This panel closes the left side of a laboratory chiller on castors and lets warm air out. Sizes are in mm: x outward from the centre plane, y back from the case's front, z from the floor.

- Case side: x 206.5, 558 deep. The top cover's edge ends at z 645.
- Top rail under the panel's upper edge: top z 643, M4 nuts at x 178, y 56 and 502.
- Base lip: underside z 47, x 171 to 197, y 155 to 403, M4 nuts at x 181, y 180 and 378.
- Frame posts: outer face x 190.5, y 1.2 to 41.2 and 516.8 to 556.8, rising past the rail.
- Castor wheels sweep 68 round x 132, y 76 and 483, up to z 75.
- Up to 375 m³/h leaves here.
- Mains parts lie behind: no 12 mm test finger may enter, and splashes must run off outside.
- 1,500 a year.

Air has to get out where fingers and splashes must not get in, so the panel has 216 louvres. Each is a tongue 48 mm long that leans inward 40° from its lower edge, so falling drops run back out. The gap above it is 6.5 mm, too narrow for a 12 mm finger. Together the gaps give 216 × 48 × 6.5 = 0.067 m², so 375 m³/h leaves at about 1.5 m/s.

One louvre tool on a turret punch makes them all, in 1 mm steel DC01. The sheet is then bent and powder coated.

All four edges turn in. Front and rear returns of 14.5 mm close the gap to the posts and end 1.5 mm short of them. The top flange rests on the rail and starts 45 mm from each end, since the posts rise through its plane.

The lower edge is folded only 5 mm, which just clears the castor wheels. It widens to 35.5 mm between them, to reach the screws in the base lip.

The part in FreeCAD (millimetres):

```python
"""Left panel. Here x runs inward from the panel's outer face, which is the case side at x 206.5; y and z are as in the brief."""

import math
import FreeCAD as App
import Part
from FreeCAD import Vector

X, Y, Z = Vector(1, 0, 0), Vector(0, 1, 0), Vector(0, 0, 1)
CLEAR_M4 = 4.8
WIDTH = 413
CASE_DEPTH = 558
PANEL_T = 1
HALF = WIDTH / 2
POST_DEPTH = 40
BASE_HALF = 197
BASE_LIP = 26
RAIL_EDGE = 171.5
PANEL_LOW, PANEL_TOP, PANEL_RETURN, PANEL_FOLD, FOLD_INSET = 46, 644, 14.5, 5, 27
RAIL_Z = PANEL_TOP - PANEL_T
LIP_YS, LIP_SCREW_X, LIP_SCREW_YS = (155, 403), 181, (180, 378)
RAIL_SCREW_X, RAIL_SCREW_YS = 178, (56, 502)
LOUVRE_LONG, LOUVRE_HIGH, LOUVRE_RISE, LOUVRE_Z = 48, 11.5, 40, 91
LOUVRE_STEP, LOUVRE_PITCH, LOUVRE_ROWS = 59.3, 13.7, (23, 34, 34, 34, 34, 34, 23)


def block(xs, ys, zs):
    """A box between two values of each coordinate."""
    size = [abs(b - a) for a, b in (xs, ys, zs)]
    return Part.makeBox(*size, Vector(min(xs), min(ys), min(zs)))


def setback(t):
    """From a bend's outside corner to where the flat begins."""
    return 2 * t


def flange(a, b, out, up, t, high):
    """A bend and its leg. a to b is the outside corner; the sheet arrives along out and folds toward up; high counts from the corner."""
    a, b = Vector(*a), Vector(*b)
    back = setback(t)
    diagonal = math.sqrt(0.5)

    def at(x, y):
        return a + out * x + up * y

    def bend(radius):
        return [at(-back, back - radius),
                at(-back + radius * diagonal, back - radius * diagonal),
                at(-back + radius, back)]

    outside, inside = bend(back), bend(back - t)
    leg = Part.makePolygon([outside[2], at(0, high), at(-t, high), inside[2]])
    section = Part.Wire([
        Part.Arc(*outside).toShape(),
        *leg.Edges,
        Part.Arc(*reversed(inside)).toShape(),
        Part.LineSegment(inside[0], outside[0]).toShape(),
    ])
    return Part.Face(section).extrude(b - a)


LOUVRE_COLUMNS = [(CASE_DEPTH / 2 + (column - 3) * LOUVRE_STEP, rows) for column, rows in enumerate(LOUVRE_ROWS)]


def plain_panel():
    """The panel without its louvres."""
    back = setback(PANEL_T)
    sheet = block((0, PANEL_T), (back, CASE_DEPTH - back), (PANEL_LOW + back, PANEL_TOP - back))
    folds = [
        flange((0, y, PANEL_LOW + back), (0, y, PANEL_TOP - back), out, X, PANEL_T, PANEL_RETURN)
        for y, out in ((0, Vector(0, -1, 0)), (CASE_DEPTH, Y))
    ]
    folds.append(flange((0, POST_DEPTH + 5, PANEL_TOP), (0, CASE_DEPTH - POST_DEPTH - 5, PANEL_TOP), Z, X, PANEL_T, HALF - RAIL_EDGE))
    folds.append(flange((0, FOLD_INSET, PANEL_LOW), (0, CASE_DEPTH - FOLD_INSET, PANEL_LOW), Vector(0, 0, -1), X, PANEL_T, PANEL_FOLD))
    folds.append(block((PANEL_FOLD, HALF - BASE_HALF + BASE_LIP), LIP_YS, (PANEL_LOW, PANEL_LOW + PANEL_T)))  # wide only between the castors
    screws = [Vector(HALF - RAIL_SCREW_X, y, RAIL_Z) for y in RAIL_SCREW_YS]
    screws += [Vector(HALF - LIP_SCREW_X, y, PANEL_LOW) for y in LIP_SCREW_YS]
    holes = [Part.makeCylinder(CLEAR_M4 / 2, PANEL_T, p, Z) for p in screws]
    return sheet.multiFuse(folds).removeSplitter().cut(holes)


def make_louvre():
    """One louvre, with its root in the sheet below the opening."""
    rise = math.radians(LOUVRE_RISE)
    mitre = PANEL_T / 2 * math.tan(rise / 2)
    start = Vector(0, -LOUVRE_LONG / 2, 0)
    tip = Vector(PANEL_T / 2 + LOUVRE_HIGH * math.sin(rise), 0, LOUVRE_HIGH * math.cos(rise))
    across = Vector(-math.cos(rise), 0, math.sin(rise)) * (PANEL_T / 2)
    points = [Vector(0, 0, -1), Vector(0, 0, mitre), tip + across, tip - across,
              Vector(PANEL_T, 0, -mitre), Vector(PANEL_T, 0, -1)]
    points = [start + p for p in points]
    return Part.Face(Part.makePolygon(points + points[:1])).extrude(Y * LOUVRE_LONG)


louvre = make_louvre()
opening = block((0, PANEL_T), (-LOUVRE_LONG / 2, LOUVRE_LONG / 2), (0, LOUVRE_HIGH))
places = [Vector(0, y, LOUVRE_Z + row * LOUVRE_PITCH) for y, rows in LOUVRE_COLUMNS for row in range(rows)]

panel = plain_panel().cut([opening.translated(p) for p in places])
panel = panel.multiFuse([louvre.translated(p) for p in places])

result = panel.removeSplitter()
Part.show(result)
```
